- Closes the underside of a pluggable transceiver and keeps its handle pivot and latch axles in place. x from the stop, z up from the nose's underside; mm.
- Housing: joint at z 3.65, and z 1.0 under the nose from x -9.75 to -1; side walls 12.1 apart inside at z 1.4, closing in by 1° a side to 12.02 at the joint; round-ended recesses 1.1 high, z 2.55–3.65, their ends centred at x 36.6. Body underside z 1.4; body 13.55 wide, nose 13.7. Port floors: z 3.4, x -1 to 2.35.
- Screws: M1.6 pan head, 3.2 x 1.3, at x 21.5; countersunk, 2.4 head, at x -5.7, y ±4.4.
- Board rests at z 3.65, with a 3.5 hole at x 21.5 and edges at y ±5.8, notched to y ±4.8 from x 33.4 to 35.
- Latch: 3.6 wide, x -9.75 to 6.5, moves through the underside.
- Two gaskets, 1.5 thick, pressed up against z 3.45.
- Earthing band: 0.12 thick, lies sunk round the body from x 3.4 to 8.95; its fingers stand out from there to x 0.4 and, pressed in, the tips of the side and lower ones dip deeper, ahead of x 1.6; claws at y ±1.55, x 7.5–8.95, pull outward.
- Open handle: legs at y ±6.4 must stop at x -7.86.
- 200,000 a year.

Because it must clamp, locate and support at many heights, the cover is a nickel-plated zinc casting. Everything draws up or down, so an open-and-shut die makes it.

The floor's inner face lies at z 2.2. That leaves 1.25 under the clamp and squeezes the 1.5 gaskets by 0.25. Two round hooks swing into the housing's recesses, and screws pull the rest shut. Tongues and a rear wall fit inside the housing with about 0.06 a side, which centres the cover.

A ring around the middle screw and two ledges near the rear carry the board at z 3.65. The ring also gives the pan head a seat at z 2.8, so the head stays inside the underside.

The 1.0 plate under the nose closes the pivot and axle slots. Its corners are cut back to x -7.86 as shoulders for the open handle. Two 3.8 openings clear the latch, and two 0.6 slots take the band's claws.

The model, in FreeCAD:

```python
"""Cover."""

import FreeCAD as App
import Part
from FreeCAD import Vector
from math import cos, radians, sin, tan

GAP = 0.1
PLAY = 0.2
WALL = 0.8
DRAFT = 1
BODY_L, BODY_W, BODY_H, BODY_EDGE, BOTTOM = 47.5, 13.55, 8.55, 0.25, 1.4
TOP = BOTTOM + BODY_H
SEAM = BOTTOM + 2.25
NECK_L, NECK_EDGE = 9, 0.45
NECK_STEP = 0.15  # the earthing band, or collar, lies sunk in the neck
GROOVE_L, GROOVE = 1.6, 0.3  # the tips of the side and lower fingers dip into a groove
COVER_L, HOOK_X, HOOK_D = 35.75, 36.6, 1
FLOOR = BOTTOM + WALL
OPEN_X = 37.1
ROOM_W = 12.1
BULKHEAD_T = 0.7  # the rear wall, under the board, closes the electronics off from the host's connector behind OPEN_X
PILOT_W, PILOT_X, PILOT_L, PILOT_T, PILOT_H = ROOM_W - PLAY, 9.4, 4, 0.7, 0.6  # the cover's tongues and rear wall centre it
FRONT, NOSE_W, NOSE_R = -9.75, 13.7, 0.9
PLATE, PLATE_EDGE, TONGUE_W, RISER_X = 1, 0.15, 10.8, -1  # the cover's plate under the nose
BAY = 4.69
BAY_Y = 3.125
AXIS_Z = 5.75
CATCH_X = FRONT + 3.4
BAY_END = CATCH_X + 8.7
NOTCH_X = 34.2
LEDGE_L = 3
LEDGE_Y = 5.1
SCREW_HOLE = 1.8
SCREW_X = 21.5
HEAD_D = 3.2
HEAD_H = 1.3
HEAD_Z = BOTTOM + HEAD_H + GAP
SEAT_D = 4.6
NOSE_SCREW_X = -5.7
NOSE_SCREW_Y = 4.4
FLAT_HEAD_D = 2.4
NOSE_SCREWS = [(NOSE_SCREW_X, way * NOSE_SCREW_Y) for way in (1, -1)]
WIRE = 0.9
BAIL_X = -8.5
SWING = 100  # wide open, a straight pull runs through the pivot and leaves the stops unloaded
LEG_X = -1.9
HEEL_R = 0.9
KEY_X = -3.6
KEY_W = 3.6
KEY_END = 6.5
STRIP = 0.12
BEND_R = 0.5
CLAW_X = 7.5
CLAW_Y = 1.55
CLAW_SLOT = 0.6


def block(x0, x1, width, z0, z1, y=0):
    """A box between two stations and two heights, centred on y."""
    return Part.makeBox(x1 - x0, width, z1 - z0, Vector(x0, y - width / 2, z0))


def tapered(x0, x1, width, z0, z1, y=0):
    """A block whose four sides lean inwards from z0 to z1, upwards or downwards, by twice the draft."""
    height = abs(z1 - z0)
    inset = height * tan(radians(2 * DRAFT))
    wedge = Part.makeWedge(x0, 0, -width / 2, -width / 2 + inset, x0 + inset,
                           x1, height, width / 2, width / 2 - inset, x1 - inset)
    wedge.rotate(Vector(0, 0, 0), Vector(1, 0, 0), 90 if z1 > z0 else -90)
    wedge.translate(Vector(0, y, z0))
    return wedge


def prism(x0, x1, section):
    """A section of (y, z) points, extruded between two stations."""
    points = [Vector(x0, y, z) for y, z in section]
    return Part.Face(Part.makePolygon(points + points[:1])).extrude(Vector(x1 - x0, 0, 0))


def envelope(draft=0):
    """The outside of nose, groove, neck and body, with broken lower edges; behind the nose, draft starts at the seam."""
    sunk = NECK_STEP + GROOVE
    parts = []
    for x0, x1, width, z0, edge in (
            (BAIL_X + LEG_X, 0, NOSE_W, 0, PLATE_EDGE),
            (0, GROOVE_L, BODY_W - 2 * sunk, BOTTOM + sunk, NECK_EDGE),
            (GROOVE_L, NECK_L, BODY_W - 2 * NECK_STEP, BOTTOM + NECK_STEP, NECK_EDGE),
            (NECK_L, BODY_L, BODY_W, BOTTOM, BODY_EDGE)):
        lean = radians(draft) if x1 > 0 else 0
        foot, head = (width / 2 + (z - SEAM) * tan(lean) for z in (z0, TOP))
        half = [(foot - edge, z0), (foot + edge * sin(lean), z0 + edge * cos(lean)), (head, TOP)]
        section = half + [(-y, z) for y, z in reversed(half)]
        parts.append(prism(x0, x1, section))
    return parts[0].multiFuse(parts[1:])


def at(x, z):
    """A point of the side view."""
    return Vector(x, -NOSE_W, z)


heel_x = (LEG_X + HEEL_R) * cos(radians(SWING)) - HEEL_R * sin(radians(SWING))  # the centre of the open bail's heel
riser_x, shoulder_x, slot_y = RISER_X + GAP, BAIL_X + heel_x + HEEL_R + WIRE / 2, CLAW_Y + STRIP
round_r = NOSE_R - GAP
round_mid = round_r * (1 - cos(radians(45)))
side = Part.Wire([
    Part.makePolygon([at(HOOK_X, SEAM), at(riser_x + round_r, SEAM)]),
    Part.Arc(at(riser_x + round_r, SEAM), at(riser_x + round_mid, SEAM - round_mid),
             at(riser_x, SEAM - round_r)).toShape(),
    Part.makePolygon([at(riser_x, SEAM - round_r), at(riser_x, PLATE), at(FRONT, PLATE), at(FRONT, round_r)]),
    Part.Arc(at(FRONT, round_r), at(FRONT + round_mid, round_mid), at(FRONT + round_r, 0)).toShape(),
    Part.makePolygon([at(FRONT + round_r, 0), at(COVER_L, 0), at(COVER_L, SEAM - HOOK_D), at(HOOK_X, SEAM - HOOK_D)]),
    Part.Arc(at(HOOK_X, SEAM - HOOK_D), at(HOOK_X + HOOK_D / 2, SEAM - HOOK_D / 2), at(HOOK_X, SEAM)).toShape(),
])
cover = envelope(DRAFT).common(Part.Face(side).extrude(Vector(0, 2 * NOSE_W, 0)))
for y in (NOSE_W / 2, -NOSE_W / 2):  # the shoulders stop the open bail
    cover = cover.cut(block(FRONT, shoulder_x, NOSE_W - TONGUE_W, 0, PLATE, y))

# tray with its rear wall, floor of the bays and openings for the key
cover = cover.cut(tapered(BAY_END, BAY_END + BODY_L, PILOT_W, SEAM, FLOOR))
cover = cover.cut(block(COVER_L, OPEN_X, PILOT_W, FLOOR, SEAM))
cover = cover.fuse(block(COVER_L, OPEN_X, PILOT_W, BOTTOM, FLOOR))
cover = cover.fuse(block(OPEN_X - BULKHEAD_T, OPEN_X, PILOT_W, FLOOR, SEAM - PLAY))
cover = cover.cut(block(RISER_X, BAY_END + GAP, 2 * BAY_Y + BAY + GAP, AXIS_Z - BAY / 2, SEAM))
cover = cover.cut(block(FRONT, KEY_X, KEY_W + PLAY, 0, PLATE))
cover = cover.cut(block(RISER_X, KEY_END + PLAY + GAP, KEY_W + PLAY, PLATE, SEAM))

# slots for the collar's claws
slot = prism(CLAW_X - GAP, NECK_L, [
    (slot_y - CLAW_SLOT, BOTTOM), (slot_y + BEND_R + GAP, BOTTOM), (slot_y, BOTTOM + BEND_R + GAP),
    (slot_y, FLOOR), (slot_y - CLAW_SLOT, FLOOR)])
cover = cover.cut(slot).cut(slot.mirror(Vector(0, 0, 0), Vector(0, 1, 0)))

# tongues inside the base's walls, ledges under the board and the screws' seats
for way in (1, -1):
    cover = cover.fuse(tapered(PILOT_X - PILOT_L / 2, PILOT_X + PILOT_L / 2, PILOT_T, FLOOR, SEAM + PILOT_H,
                               way * (PILOT_W + GAP - PILOT_T) / 2))
for way in (1, -1):
    cover = cover.fuse(block(NOTCH_X - LEDGE_L / 2, NOTCH_X + LEDGE_L / 2, ROOM_W / 2 - LEDGE_Y, FLOOR, SEAM,
                             way * (LEDGE_Y + ROOM_W / 2) / 2))
cover = cover.fuse(Part.makeCone(SEAT_D / 2 + PLAY, SEAT_D / 2, SEAM - FLOOR, Vector(SCREW_X, 0, FLOOR)))
cover = cover.cut(Part.makeCylinder((HEAD_D + PLAY) / 2, HEAD_Z - BOTTOM, Vector(SCREW_X, 0, BOTTOM)))
cover = cover.cut(Part.makeCylinder(SCREW_HOLE / 2, TOP, Vector(SCREW_X, 0, BOTTOM)))
sink_r = FLAT_HEAD_D / 2 + PLAY
for x, y in NOSE_SCREWS:
    cover = cover.cut(Part.makeCylinder(SCREW_HOLE / 2, TOP, Vector(x, y, 0)))
    cover = cover.cut(Part.makeCone(sink_r, 0, sink_r, Vector(x, y, 0)))

result = cover.removeSplitter()
Part.show(result)
```
